On the knurled 1.5 mm shaft of a small brushed motor (20,000 rpm, 3.7 mN m at stall) sits the pinion that starts a servo's gear train. It drives a brass wheel of 52 teeth, module 0.3 and shift -0.35, 9.3 mm away, at 5.2 to 1; measured down from the shaft's end, the wheel lies between 0.15 and 1.15 mm and the motor's nose begins at 2.5. The pinion is fitted before the motor goes in, so it has to pass a 6.0 mm bore, and it then turns in a fixed room 4.4 mm across; 50,000 are needed a year.

The ratio fixes ten teeth. A shift of +0.35 thickens their roots, answers the wheel's -0.35 and leaves 0.5 mm of metal between the tooth roots and the bore. The tip is 3.78 across, so it clears its room by 0.3.

The load is only 3.7 / 1.5 = 2.5 N, or 2.5 / (1.0 × 0.3 × 0.3) = 28 MPa at the root, so free-cutting brass will do, turned from bar in one holding and hobbed.

The bore is 1.45, and the shaft's knurl bites into it; there is no room for a screw or key. A flat punch presses the pinion on until it meets the shaft's end, which sets the height without a gauge. At 1.8 long it spans the wheel, grips more of the shaft and stays 0.7 off the motor's nose. A 0.3 chamfer leads the shaft in.

The part in FreeCAD (millimetres):

```python
"""Motor pinion. z = 0 is its end toward the motor; the shaft's end lies level with its top, at z = 1.8."""

import math
import FreeCAD as App
import Part
from FreeCAD import Vector

LEAD_IN = 0.3
MOTOR_PINION = (0.3, 10, 0.35, 0.02)
PRESSURE_ANGLE, ADDENDUM, DEDENDUM = 20, 0.95, 1.25  # degrees; modules
MOTOR_PINION_L = 1.8
MOTOR_PINION_BORE = 1.45


def polar(radius, degrees):
    return Vector(radius * math.cos(math.radians(degrees)), radius * math.sin(math.radians(degrees)), 0)


def tip_diameter(gear):
    module, teeth, shift, _ = gear
    return module * (teeth + 2 * (ADDENDUM + shift))


def half_tooth(gear, r):
    """Half the angle that a tooth takes up at that radius."""
    module, teeth, shift, thinning = gear
    alpha, pitch_r = math.radians(PRESSURE_ANGLE), module * teeth / 2
    thickness = module * (math.pi / 2 + 2 * shift * math.tan(alpha)) - thinning
    roll = math.acos(min(pitch_r * math.cos(alpha) / r, 1))
    return math.degrees(thickness / (2 * pitch_r) + math.tan(alpha) - alpha - math.tan(roll) + roll)


def toothed(gear):
    """An involute gear's outline with round roots, and a tooth on +x."""
    module, teeth, shift, _ = gear
    pitch_r, tip_r, step = module * teeth / 2, tip_diameter(gear) / 2, 360 / teeth
    foot_r, root_r = pitch_r + module * (shift - 1), pitch_r + module * (shift - DEDENDUM)
    start = max(pitch_r * math.cos(math.radians(PRESSURE_ANGLE)), foot_r)
    radii = [start + (tip_r - start) * share for share in (0, 0.15, 0.4, 0.7, 1)]
    foot, edges = half_tooth(gear, start), []
    for k in range(teeth):
        middle = k * step
        for side in (-1, 1):
            flank = [polar(r, middle + side * half_tooth(gear, r)) for r in radii]
            curve = Part.BSplineCurve()
            curve.interpolate(flank)
            edges.append(curve.toShape())
            if start > foot_r:
                edges.append(Part.makeLine(polar(foot_r, middle + side * foot), flank[0]))
        edges.append(Part.Arc(*(polar(tip_r, middle + share * half_tooth(gear, tip_r)) for share in (-1, 0, 1))).toShape())
        edges.append(Part.Arc(polar(foot_r, middle + foot), polar(root_r, middle + step / 2), polar(foot_r, middle + step - foot)).toShape())
    return Part.Face(Part.Wire(Part.sortEdges(edges)[0]))


def cut_gear(section, gear):
    """A turned blank with its teeth."""
    z0, z1 = min(z for _, z in section), max(z for _, z in section)
    points = [Vector(x, 0, z) for x, z in section]
    profile = Part.Face(Part.makePolygon(points + points[:1]))
    # the blank's seam lies in a gap between two teeth
    profile.rotate(Vector(0, 0, 0), Vector(0, 0, 1), 180 / gear[1])
    blank = profile.revolve(Vector(0, 0, 0), Vector(0, 0, 1), 360)
    teeth = toothed(gear).translated(Vector(0, 0, z0)).extrude(Vector(0, 0, z1 - z0))
    return teeth.common(blank)


r, tip_r = MOTOR_PINION_BORE / 2, tip_diameter(MOTOR_PINION) / 2
# the blank stands out past the tips, and its top cone runs on down to there
section = [(r + LEAD_IN, 0), (tip_r + LEAD_IN, 0), (tip_r + LEAD_IN, MOTOR_PINION_L - 2 * LEAD_IN), (tip_r - LEAD_IN, MOTOR_PINION_L), (r, MOTOR_PINION_L), (r, LEAD_IN)]

result = cut_gear(section, MOTOR_PINION)
Part.show(result)
```
